An electronics bay in a scrubber is cooled by a fan that blows 110 m3/h out through a 76 mm hole in an upright 5 mm steel wall. Water spilled on the tank above can run down the back of that wall, so the hole needs a cover that sheds it and still lets the air out. Measured from the wall's back face, the tank's front stands 20 mm away, and the air must end up going down between the two. Nothing else is near the hole. Yearly need: 800.

Only 20 mm is free behind the wall, so the hood is a thin bent strip: 1.5 mm mild steel, laser cut, welded to the wall and coated with it.

An 18 mm flange lies on the wall above the hole, and a weld without gaps along its top stops water creeping behind. From there the sheet slopes out and turns down into a skirt. The skirt's outer face is 15.5 mm from the wall, which leaves 4.5 mm to the tank. It is 140 mm wide and ends 26 mm below the hole, so drops fall clear of it.

The foot and both sides are open. They give 140 x 14 + 2 x 109 x 14 = 5,000 mm2, against 4,540 mm2 in the hole. But the air must first turn between the hole's rim and the skirt, where it has only pi x 76 x 14 = 3,340 mm2, so the hood is narrower than the hole by a quarter. At 110 m3/h the air passes there at 9 m/s, which costs the fan about 50 Pa. A deeper hood can't cure that: to match the hole, the skirt would have to stand 19 mm off the wall, and with its sheet that is more than the 20 mm there. So before the hood is made, the fan's curve, not its free flow, must show enough air for the bay against this loss.

CAD program (OpenSCAD, mm):

```openscad
// Fan hood. y = 0 is the wall's back face, x = 0 the middle of the hole, and z the height over the floor; the hole's middle is at z = 902.

$fn = 96;

// over the fan's hole: skirt's foot, eave, root, top
HOOD_HALF = 70;
HOOD_DEEP = 14;
HOOD_Z = [838, 947, 957, 975];
HOOD_T = 1.5;

ROOT_R = 3;    // bend radii on the sheet's back face
EAVE_R = 1.5;

function arc(centre, r, from, to, steps = $fn / 4) =
    [for (i = [0:steps]) let (a = from + (to - from) * i / steps) centre + r * [cos(a), sin(a)]];

// The section of the bent sheet, y to the right and z up.
module hood_section() {
    foot = HOOD_Z[0];
    eave = HOOD_Z[1];
    root = HOOD_Z[2];
    top = HOOD_Z[3];

    turn = atan2(HOOD_DEEP, root - eave);  // from the vertical to the slope
    root_centre = [ROOT_R, root + ROOT_R * tan(turn / 2)];
    eave_centre = [HOOD_DEEP - EAVE_R, eave - EAVE_R * tan(turn / 2)];

    polygon(concat(
        [[0, top]],
        arc(root_centre, ROOT_R, 180, 180 + turn),
        arc(eave_centre, EAVE_R, turn, 0),
        [[HOOD_DEEP, foot], [HOOD_DEEP + HOOD_T, foot]],
        arc(eave_centre, EAVE_R + HOOD_T, 0, turn),
        arc(root_centre, ROOT_R - HOOD_T, 180 + turn, 180),
        [[HOOD_T, top]]
    ));
}

// it sheds what runs down the back of the wall; the air leaves at its foot and sides
module fan_hood() {
    rotate([90, 0, 90])
        linear_extrude(height = 2 * HOOD_HALF, center = true)
            hood_section();
}

fan_hood();
```
